Each side rail of a hand truck shows a band of colour, by which depots tell their trucks apart. Design the long lower length of it. It lives in an undercut groove in the rail's outer face: 16.4 mm wide and 1.7 high at the bottom, with a mouth 9.4 wide through lips 1.6 thick.

Heights count from the floor. A bolt hole in the rail ends at 103 mm, and the hole for a pivot stud begins at 976. Between them, an M6 bolt crosses the groove's middle at 431.2 and at 481.2, and an M8 bolt at 940.5. Other pieces are clamped flat on the rail's face at these bolts and must bear on the rail itself. The band carries no load, but gets rain, sun and scrapes. We need 40,000 a year.

The colour has to survive scraping, so it goes right through the material: PVC, extruded as a T and cut to length. The foot is 16 x 1.5 mm and the face 9 mm wide. That leaves 0.2 mm a side in the groove, enough to slide in a long piece from the rail's end.

The strip is 3.0 mm thick in a groove 3.3 deep. Its face therefore lies 0.3 mm below the rail's, and clamped pieces bear on metal.

It runs from 106 to 973 mm, which leaves 3 mm to the holes at either end. Three drilled holes let the bolts through, and the bolts keep the strip from sliding, so it needs no glue. The M6 holes are 6.6 mm. The M8 hole is 9.5 mm and cuts right through the narrow face, but the foot keeps 3.25 mm on each side and holds the strip together.

The model, in CadQuery:

```python
"""Strip."""

from math import cos, radians, sin
import cadquery as cq

WEB_BACK = 7
WEB = 3.7
STRIP_FACE = 9
STRIP_W, STRIP_T, STRIP_FOOT, STRIP_GAP = 16, 1.5, 106, 22  # two lengths, with the gap at the pivot stud
M6_HOLE = 6.6
PIVOT_Z, LEAN = 984, 2
CROSS_BOLT, TIE_OFFSET = -529, 24  # these set TIE_Z, the height midway between the two M6 bolts
PLATE_BOLT, CATCH_BOLT = 43.5, 25
STRIP_HOLE = 9.5
TIE_Z = PIVOT_Z + TIE_OFFSET * sin(radians(LEAN)) + CROSS_BOLT * cos(radians(LEAN))

CATCH_BOLT_HOLES = [(TIE_Z + s * CATCH_BOLT, M6_HOLE) for s in (-1, 1)]
STRIP_HOLES = [*CATCH_BOLT_HOLES, (PIVOT_Z - PLATE_BOLT, STRIP_HOLE)]
foot = STRIP_FOOT
top = PIVOT_Z - STRIP_GAP / 2

floor = WEB - WEB_BACK
strip = (
    cq.Workplane("XY", origin=(0, 0, foot))
    .polyline([
        (-0.3, -STRIP_FACE / 2),
        (-0.3, STRIP_FACE / 2),
        (floor + STRIP_T, STRIP_FACE / 2),
        (floor + STRIP_T, STRIP_W / 2),
        (floor, STRIP_W / 2),
        (floor, -STRIP_W / 2),
        (floor + STRIP_T, -STRIP_W / 2),
        (floor + STRIP_T, -STRIP_FACE / 2),
    ])
    .close()
    .extrude(top - foot)
    # inner corners, then outer corners
    .edges("|Z and (not (>X or >Y or <Y))").fillet(0.3)
    .edges("|Z and (>X or >Y or <Y)").fillet(0.5)
)

for z, d in STRIP_HOLES:
    strip = strip.cut(
        cq.Workplane("YZ").center(0, z).circle(d / 2).extrude(WEB_BACK, both=True)
    )

result = strip
```
